A plasma cutting table needs a plate for its identification on the outside of the frame, near the operator's end. It goes on the painted side of a 100 mm square tube, whose flat face is about 88 mm high between the rounded corners. An emergency stop box stands on the same face, and its nearest edge is 71 mm from the label's centre. The plate must stay readable from a metre away for the life of the machine, among hot spatter, metal dust and wiping rags. It bears no load. Forty are needed each year.

Hot spatter would mark a printed plastic film, so I use 1 mm aluminium sheet, 5052, which also does not rust where a rag wears it.

The size is 100 x 50 mm. That stays well within the 88 mm of flat face, so the plate does not ride up on the tube's corner radii. It also leaves 21 mm to the stop box.

It is laser cut, with corners of 2 mm radius so that they do not catch a rag or a sleeve. The plate has no holes. It is bonded over its whole back, which needs no holes in the frame tube and leaves the full face free for marking.

A blank plate would identify nothing, and text printed on its face would wear away under the rags. So the text is engraved 0.2 mm deep before the plate is bonded, and filled with black paint, which then lies below the reach of a rag. Characters must be at least 5 mm high to be read from a metre; these are 6.8 mm high, in strokes 0.8 mm wide.

The program cuts the words PLASMA CUTTER, SERIAL and YEAR. The free line above them takes a maker's name of up to 17 characters, and there is room for a serial number of up to 10 after its word. The name, the number and the year are engraved and filled in the same way from each machine's own data, so the program leaves their places blank.

The part in CadQuery (millimetres):

```python
"""Frame label."""

import cadquery as cq

FRAME_LABEL = (100, 50)
LABEL_T = 1
ENGRAVED, STROKE, LETTER_GRID, LETTER_PITCH = 0.2, 0.8, 1.5, 5.25  # filled with black paint
TEXT_X, TEXT_LINES = -44, (("PLASMA CUTTER", 2.5), ("SERIAL", -8.5), ("YEAR", -19.5))  # each with the y of its foot; the maker's name goes above, the number and year after their words
LETTERS = {  # the corners of each letter's strokes, across and up on a grid of 2 x 4
    " ": (), "A": ("00 04 24 20", "02 22"), "C": ("24 04 00 20",), "E": ("24 04 00 20", "02 12"), "I": ("14 10",), "L": ("04 00 20",), "M": ("00 04 12 24 20",),
    "P": ("00 04 24 22 02",), "R": ("00 04 24 22 02", "12 20"), "S": ("24 04 02 22 20 00",), "T": ("04 24", "14 10"), "U": ("04 00 20 24",), "Y": ("04 02 22 24", "12 10")}


def flat_plate(width, length, thick, corner):
    return cq.Workplane("XY").rect(width, length).extrude(thick).edges("|Z").fillet(corner)


def make_frame_label():
    label = flat_plate(*FRAME_LABEL, LABEL_T, 2)
    for text, foot in TEXT_LINES:
        for k, letter in enumerate(text):
            for stroke in LETTERS[letter]:
                corners = [cq.Vector(TEXT_X + k * LETTER_PITCH + int(x) * LETTER_GRID, foot + int(y) * LETTER_GRID, LABEL_T) for x, y in stroke.split()]
                for start, end in zip(corners, corners[1:]):
                    along = cq.Plane(origin=(start + end) * 0.5, xDir=end - start, normal=(0, 0, 1))
                    label = label.cut(cq.Workplane(along).box((end - start).Length + STROKE, STROKE, 2 * ENGRAVED))
    return label


result = make_frame_label()
```
